A 9 V block stands upright in a window in a robot's 3 mm body board. Batteries differ in thickness, from 15.5 to 17.5 mm, and weigh about 40 g. I want a part that clamps any of them, and that a pupil can fit and remove without tools.

The battery leans on the window's left edge, which is the datum. To the right of the battery, a slot 3.2 mm wide runs on from the window and ends 22.8 mm from the datum. Your part works between the battery's flat side and that end. The floor is 50 mm below the board's top, and above the board there is free space.

Count on a thumb's push of 20 N. The battery must not drop or shake loose while the robot walks. We build 3,000 robots a year, one of these in each.

The space beside the battery is 22.8 - 17.5 = 5.3 mm at the least and 7.3 mm at the most. A plain wedge covers that range without a spring. It is 3 mm MDF, laser-cut, and slides in the 3.2 mm slot.

It grows from 4.5 to 8 mm over a length of 35, a taper of 1 in 10. With the thickest battery it stops about 8 mm deep, with the thinnest about 28. That still leaves 7 mm above the board to grip, and the tip stays 22 mm off the floor.

With a friction of 0.3 on both faces, a 20 N push presses the battery with 20/(0.3 + 0.3 + 0.1) = 29 N. Friction on its two sides then holds 2 x 0.3 x 29 = 17 N, against a weight of 0.4 N. The taper is well below the friction, so the wedge stays in by itself.

One edge is straight and lies flat on the battery. The thumb end has 2 mm corners.

CAD program (CadQuery, mm):

```python
"""Battery wedge. Its tip is at the origin, and its straight edge, which lies on the battery, along y."""

import cadquery as cq

SHEET = 3
EDGE_R = 0.5  # on the tip's two corners, as a lead-in
WEDGE_L = 35
WEDGE_TIP = 4.5
WEDGE_TAPER = 1 / 10
WEDGE_R = 2

wedge = (
    cq.Workplane("XY")
    .polyline([(0, 0), (WEDGE_TIP, 0), (WEDGE_TIP + WEDGE_TAPER * WEDGE_L, WEDGE_L), (0, WEDGE_L)])
    .close()
    .extrude(SHEET)
    .edges("|Z").edges("<Y").fillet(EDGE_R)
    .edges("|Z").edges(">Y").fillet(WEDGE_R)
)

result = wedge
```
